- At an exoskeleton's knee, this part guides a gas strut's tube and holds the pawl that stops it when the leg bears load.
- Origin: strut axis at the swing axis; x rearward, y up the strut, z away from the leg.
- Swing bearing: a bush of 16 bore, 12 long, whose near face is at z −13.
- Guide liner: 21 outside, 36 long, with a 26 mm flange below. It starts at y −10.
- The tube is 18 mm thick. Its 17 mm end washer meets the pawl's nose, which spans x 6.2 to 11.5, at y 39. Washer and tube pass upward when the pawl is open.
- Pawl: 6 thick, on a 5 x 16 pin at (15.5, 56). Its tail reaches 19 rearward, with its underside 3 below the pivot.
- Pawl spring: 3.2 mm, at y 44, seated at x 24.5.
- Solenoid: 20 x 12 x 11, two M2 threads 10 apart, axis at x 32.5 and 6.3 above its screwed face, pushing the tail up. Plunger stroke 3.2. Switched on, its push pin stands 5 out above the frame and its plunger 7.8 below.
- Load: about 750 N along the strut at every step, 945 N at most.
- Indoors. 40 a year.

Guide, pivot and swing journal must stay true under 945 N, so I mill them as one piece of 7075-T6 and leave it bright.

The guide is 26 mm square round a 21 mm seat, with 2.5 mm walls. The pawl takes the load at most 8.5 mm off the strut's axis, at the washer's edge. That makes 8 N m, which the 36 mm guide turns into some 220 N at each end of the liner.

The journal is 15.97 mm thick and 12.2 long, with a 0.5 mm cove at its root and an M5 thread for a retaining screw. The load's line is 19 mm from the middle of the bush, which bends the journal with 45 MPa at most.

Behind the guide a narrower spine, 16 mm thick, rises to y 62. Its front at x 11 lets the end washer pass, and the 18 mm tube behind it with 2 mm to spare. The pawl swings in a 6.5 mm slot, and a ledge under its tail stops it shut, so the load presses it onto solid metal. The solenoid sits in a pocket on a 3 mm web, and a ledge at y 20 ends its plunger's stroke.

The part in CadQuery (millimetres):

```python
"""Release head."""

import math
import cadquery as cq

PITCH = {2: 0.4, 2.5: 0.45, 3: 0.5, 4: 0.7, 5: 0.8, 6: 1, 8: 1.25}
CLEAR = {2: 2.4, 2.5: 2.7, 3: 3.4, 4: 4.5, 5: 5.5, 6: 6.6, 8: 9}
LEAD_IN = 0.4
DRILL_POINT = 140
DOWEL_PRESS = 0.02  # a hole that keeps its pin is reamed so much under size
JOURNAL_PLAY = 0.03  # f7 in every bush
END_PLAY = 0.2
GUIDE_W, GUIDE_FROM, GUIDE_TO = 26, -10, 26
LINER_D = 21
TRUNNION_BUSH = (16, 18, 12, 24, 1)  # flanged composite bush, ISO 3547
TRUNNION_R, TRUNNION_L, TRUNNION_COVE = (TRUNNION_BUSH[0] - JOURNAL_PLAY) / 2, TRUNNION_BUSH[2] + END_PLAY, 0.5
LATCH_AT = 39  # the tube's end washer meets the pawl here, at 10 degrees of knee bend
PAWL_PIVOT, PAWL_PIN, PAWL_HUB, PAWL_T, PAWL_PLAY = (15.5, 56), (5, 16), 5, 6, 0.5  # its plate is rolled to within 0.3
PAWL_TAIL = 3
PAWL_SPRING, PAWL_SPRING_AT = (0.25, 3.2, 15, 16), (14, 24.5, 44)  # wire, outside, coils, free length: 0.3 N on the shut pawl; from x, to x, at y
SPINE_FRONT, SPINE_REAR, RELEASE_REAR, RELEASE_TOP, RELEASE_WEB, RELEASE_COVE = 11, 26, 39, 62, 3, 6.5
SOLENOID = (20, 12, 11)
SOLENOID_AXIS = 6.3
SOLENOID_SCREWS = 10
PLUNGER_OUT = 7.8
PUSH_PIN_OUT = 5
PLUNGER_STROKE = 3.2

SPINE_IN = -SOLENOID_AXIS - RELEASE_WEB
SPINE_OUT = SPINE_IN + PAWL_PIN[1]
SOLENOID_AT = ((SPINE_REAR + RELEASE_REAR) / 2, PAWL_PIVOT[1] - PUSH_PIN_OUT - SOLENOID[0] / 2, -SOLENOID_AXIS)
PAWL_SLOT_REAR = PAWL_PIVOT[0] + PAWL_HUB + 2.3
PLUNGER_LEDGE = SOLENOID_AT[1] - SOLENOID[0] / 2 - PLUNGER_OUT - PLUNGER_STROKE


def release_body():
    """The guide, and behind it the spine that holds pawl and solenoid."""
    half = GUIDE_W / 2
    coves = [(half, PLUNGER_LEDGE - 12), (SPINE_FRONT, GUIDE_TO)]
    near = cq.selectors.NearestToPointSelector
    return (
        cq.Workplane("XY")
        .polyline([
            (-half, GUIDE_FROM),
            (half, GUIDE_FROM),
            coves[0],
            (RELEASE_REAR, PLUNGER_LEDGE - 3),
            (RELEASE_REAR, SOLENOID_AT[1] + SOLENOID[0] / 2),
            (SPINE_REAR, RELEASE_TOP),
            (SPINE_FRONT, RELEASE_TOP),
            coves[1],
            (-half, GUIDE_TO),
        ])
        .close()
        .extrude(half, both=True)
        .edges(near((*coves[0], 0)) + near((*coves[1], 0)))
        .fillet(RELEASE_COVE)
    )


def solenoid_room():
    return (
        cq.Workplane("XY", origin=(SPINE_REAR, PLUNGER_LEDGE, -SOLENOID_AXIS))
        .box(SOLENOID[0], RELEASE_TOP - PLUNGER_LEDGE + 6, GUIDE_W, centered=False)
        .edges("|Z")
        .fillet(3.2)
    )


def pawl_slots():
    """Each with its floor: the tail's slot, whose floor stops the shut pawl, and the nose's."""
    wide = PAWL_T + PAWL_PLAY
    for rear, floor in ((SPINE_REAR + wide, PAWL_PIVOT[1] - PAWL_TAIL), (PAWL_SLOT_REAR, LATCH_AT - 2)):
        yield (
            cq.Workplane("XZ", origin=((SPINE_FRONT - wide + rear) / 2, floor, 0))
            .slot2D(rear - SPINE_FRONT + wide, wide)
            .extrude(-RELEASE_TOP)
        )


half = GUIDE_W / 2
head = release_body()
for z in (SPINE_OUT, SPINE_IN - GUIDE_W):  # the spine is narrower than the guide
    for x, y in ((half, GUIDE_FROM), (-half, GUIDE_TO)):
        head = head.cut(
            cq.Workplane("XY", origin=(x, y, z)).box(2 * RELEASE_TOP, 2 * RELEASE_TOP, GUIDE_W, centered=False)
        )
head = head.cut(solenoid_room())
for slot in pawl_slots():
    head = head.cut(slot)

trunnion = (
    cq.Workplane("XZ")
    .moveTo(0, -half - TRUNNION_L)
    .lineTo(TRUNNION_R - 0.5, -half - TRUNNION_L)
    .lineTo(TRUNNION_R, -half - TRUNNION_L + 0.5)
    .lineTo(TRUNNION_R, -half - TRUNNION_COVE)
    .tangentArcPoint((TRUNNION_COVE, TRUNNION_COVE))
    .lineTo(TRUNNION_R + 1, -half)
    .lineTo(TRUNNION_R + 1, 1 - half)
    .lineTo(0, 1 - half)
    .close()
    .revolve(360, (0, 0), (0, 1))
)
head = head.union(trunnion)

# solenoid screws
head = (
    head.copyWorkplane(cq.Workplane("XY", origin=SOLENOID_AT))
    .pushPoints([(0, SOLENOID_SCREWS / 2), (0, -SOLENOID_SCREWS / 2)])
    .hole(CLEAR[2], RELEASE_WEB)
)

# liner seat
head = (
    head.copyWorkplane(cq.Workplane("XZ", origin=(0, GUIDE_FROM, 0)))
    .pushPoints([(0, 0)])
    .cskHole(LINER_D, LINER_D + 2 * LEAD_IN, 90, GUIDE_TO - GUIDE_FROM + RELEASE_COVE)
)

# pawl pin
pin_d = PAWL_PIN[0] - DOWEL_PRESS
head = (
    head.copyWorkplane(cq.Workplane("XY", origin=(*PAWL_PIVOT, SPINE_OUT)))
    .pushPoints([(0, 0)])
    .cskHole(pin_d, pin_d + 2 * LEAD_IN, 90, PAWL_PIN[1])
)

# M5 tap in the trunnion
tap_d, tap_depth = 5, 8
core_r = (tap_d - PITCH[tap_d]) / 2
drilled = tap_depth + 3 * PITCH[tap_d]
trunnion_tap = (
    cq.Workplane("XZ", origin=(0, 0, -half - TRUNNION_L))
    .polyline([
        (0, 0),
        (tap_d / 2, 0),
        (tap_d / 2, tap_depth),
        (core_r, tap_depth),
        (core_r, drilled),
        (0, drilled + core_r / math.tan(math.radians(DRILL_POINT / 2))),
    ])
    .close()
    .revolve(360, (0, 0), (0, 1))
)
head = head.cut(trunnion_tap)

# spring seat, drilled through the round end of the pawl's slot
seat_r = (PAWL_SPRING[1] + 0.3) / 2
seat_from = 2 * PAWL_SLOT_REAR - PAWL_SPRING_AT[1]
spring_seat = (
    cq.Workplane("XY", origin=(0, PAWL_SPRING_AT[2], 0))
    .polyline([
        (seat_from, 0),
        (PAWL_SPRING_AT[1] + seat_r / math.tan(math.radians(118 / 2)), 0),
        (PAWL_SPRING_AT[1], seat_r),
        (seat_from, seat_r),
    ])
    .close()
    .revolve(360, (0, 0), (1, 0))
)
head = head.cut(spring_seat)

result = head
```
